Under a robot's chassis hangs a magnetic sensor that reads a tape on the floor. It weighs 170 g and is 160 mm wide, 25 mm deep and 30 mm high. Its flat back has two M4 threads 100 mm apart, 15 mm above its underside. That underside should run 30 mm above the floor and be adjustable by at least 4 mm either way. The chassis underside is 100 mm above the floor, with two M4 threads, also 100 mm apart, 18 mm behind the plane of the sensor's back. Design the piece that joins them. It sees only the sensor's weight, vibration and damp from mopping, and must not disturb the magnetic reading. We need 400 a year.

Steel beside a magnetic sensor could bend the field that it reads, so I choose aluminium: 2 mm 5052, laser-cut and bent once into an angle. It bends well at an inside radius of 2 mm and stands damp without a coating.

The foot is 28 mm deep, with two 4.5 mm holes 18 mm back. The leg hangs from the chassis to 32 mm above the floor, so at the nominal setting it ends above the sensor's underside. A width of 130 mm leaves 15 mm outside each screw.

Height is set in two upright slots, 4.5 mm wide with 14 mm between end centres. Their centres are 47 mm up and the nominal screw height is 45 mm, so the sensor can go 5 mm down and 9 mm up.

CAD program (CadQuery, mm):

```python
"""Track bracket."""

import cadquery as cq

clear = {3: 3.4, 4: 4.5, 5: 5.5, 6: 6.6, 8: 9}  # clearance holes
chassis_z = 100
bracket_t = 2
guide_sensor = (160, 25, 30)
guide_gap = 30
guide_screws = 100
guide_foot = 18


def pair(x, y):
    return [(x, y), (-x, y)]


def bent(y, z0, z1, t, width, r=None):
    """Sheet folded from a wall at y = 0, up from z0, to a foot under z1 that reaches out to y, as wide as given in x."""
    r = r or t
    return (
        cq.Workplane("YZ")
        .polyline([(0, z0), (t, z0), (t, z1 - t), (y, z1 - t), (y, z1), (0, z1)])
        .close()
        .extrude(width / 2, both=True)
        .edges("|X")
        .edges(cq.selectors.NearestToPointSelector((0, t, z1 - t)))
        .fillet(r)
        .edges("|X")
        .edges(cq.selectors.NearestToPointSelector((0, 0, z1)))
        .fillet(r + t)
    )


guide_screw_z = guide_gap + guide_sensor[2] / 2

bracket = (
    bent(guide_foot + 10, guide_gap + 2, chassis_z, bracket_t, guide_screws + 30)
    .copyWorkplane(cq.Workplane("XY", origin=(0, 0, chassis_z)))
    .pushPoints(pair(guide_screws / 2, guide_foot))
    .hole(clear[4], bracket_t)
    # slots set the gap over the tape
    .copyWorkplane(cq.Workplane("XZ"))
    .pushPoints(pair(guide_screws / 2, guide_screw_z + 2))
    .slot2D(14 + clear[4], clear[4], 90)
    .cutBlind(-bracket_t)
)

result = bracket
```
